An angle sensor in a vibrating servo has to be held in its pocket by a steady push of at least 7 N on the middle of its flat back. One 1.6 mm screw with a 2.8 mm head is available, in a boss 3.4 mm across, whose face looks down as the sensor's back does; from the screw's axis on the boss's face, the middle of the back is 6.6 mm away and 0.5 mm higher, solder lugs begin at 9.9 mm, and on the opposite side an end wall stands at 3.0 mm. The part must not turn as the screw is driven, and the maker needs 50,000 a year.

A short leaf spring does this with one piece. It is stamped and bent from hard 301 stainless strip, 0.3 mm thick and 4 mm wide.

- Push: the sensor presses the arm away from the boss, so the arm bends from the edge of the screw's head. From there to the contact is 5.2 mm, which gives about 35 N/mm. The arm is bent 3 degrees further than it sits, so it is pressed back 0.25 mm and pushes with about 9 N. Bending stress is about 9 x 5.2 / 0.06 = 780 MPa, which hard-rolled 301 bears.
- Nose: the arm rises at 6 degrees and rolls over with its crest at 6.6 mm, so it touches the middle of the back with a round face. A 0.8 mm lip turns the sheared end away from the sensor and stops well short of the lugs.
- Tail: it runs 2.9 mm behind the screw, 0.1 mm from the end wall. As the screw drags the clip round, the wall pushes it over by the 0.1 mm of play in the screw hole, and a corner of the tail stops it at 8 to 9 degrees. That moves the nose 1 mm sideways, and at 4 mm wide it still bears on the middle of the back.

The screw hole is 1.8 mm.

CAD program (OpenSCAD, mm):

```openscad
// Potentiometer clip. Drawn as it sits. The origin is the screw's axis on the face that lies on the boss.

$fn = 96;
eps = 0.01;

SCREW_HOLE = 1.8;
POT_BOSS_D = 3.4;
CLIP_T = 0.3;
CLIP_W = 4;
CLIP_R = 1.2;
CLIP_CORNER_R = 0.4;
CLIP_TAIL = 2.9;
CLIP_LIP = 0.8;
CLIP_RISE = 0.5;
CLIP_ANGLE = 6;
CLIP_NOSE_ANGLE = 36;
CLIP_FOOT = POT_BOSS_D / 2;
CLIP_ARM = (CLIP_RISE - (2 * CLIP_R + CLIP_T) * (1 - cos(CLIP_ANGLE))) / sin(CLIP_ANGLE);

LIP_ANGLE = CLIP_ANGLE - CLIP_NOSE_ANGLE;
ARC_STEPS = 12;

// Centres of the two bends, in x and z
root = [CLIP_FOOT, CLIP_R];
nose = root
    + (2 * CLIP_R + CLIP_T) * [sin(CLIP_ANGLE), -cos(CLIP_ANGLE)]
    + CLIP_ARM * [cos(CLIP_ANGLE), sin(CLIP_ANGLE)];

function lip_end(z) = nose
    + (CLIP_R + CLIP_T + z) * [-sin(LIP_ANGLE), cos(LIP_ANGLE)]
    + CLIP_LIP * [cos(LIP_ANGLE), sin(LIP_ANGLE)];

// One face of the strip, from the tail to the lip
function face(z) = [
    [-CLIP_TAIL, z],
    for (i = [0 : ARC_STEPS])
        let (a = CLIP_ANGLE * i / ARC_STEPS)
        root + (CLIP_R - z) * [sin(a), -cos(a)],
    for (i = [0 : ARC_STEPS])
        let (a = CLIP_ANGLE - CLIP_NOSE_ANGLE * i / ARC_STEPS)
        nose + (CLIP_R + CLIP_T + z) * [-sin(a), cos(a)],
    lip_end(z)
];

function reversed(points) = [for (i = [len(points) - 1 : -1 : 0]) points[i]];

module strip() {
    rotate([90, 0, 0])
        linear_extrude(CLIP_W, center = true)
            polygon(concat(face(0), reversed(face(-CLIP_T))));
}

// Cuts the two corners of a strip that ends at x = 0, with its upper face at z = 0
module corner_cutter() {
    for (side = [0, 1])
        mirror([0, side, 0])
            translate([-CLIP_CORNER_R, CLIP_W / 2 - CLIP_CORNER_R, -CLIP_T - eps])
                linear_extrude(CLIP_T + 2 * eps)
                    difference() {
                        square(CLIP_CORNER_R + eps);
                        circle(CLIP_CORNER_R);
                    }
}

difference() {
    strip();

    // Tail corners
    translate([-CLIP_TAIL, 0, 0])
        rotate([0, 0, 180])
            corner_cutter();

    // Lip corners
    translate([lip_end(0)[0], 0, lip_end(0)[1]])
        rotate([0, -LIP_ANGLE, 0])
            corner_cutter();

    // Screw hole
    translate([0, 0, -CLIP_T - eps])
        cylinder(d = SCREW_HOLE, h = CLIP_T + 2 * eps);
}
```
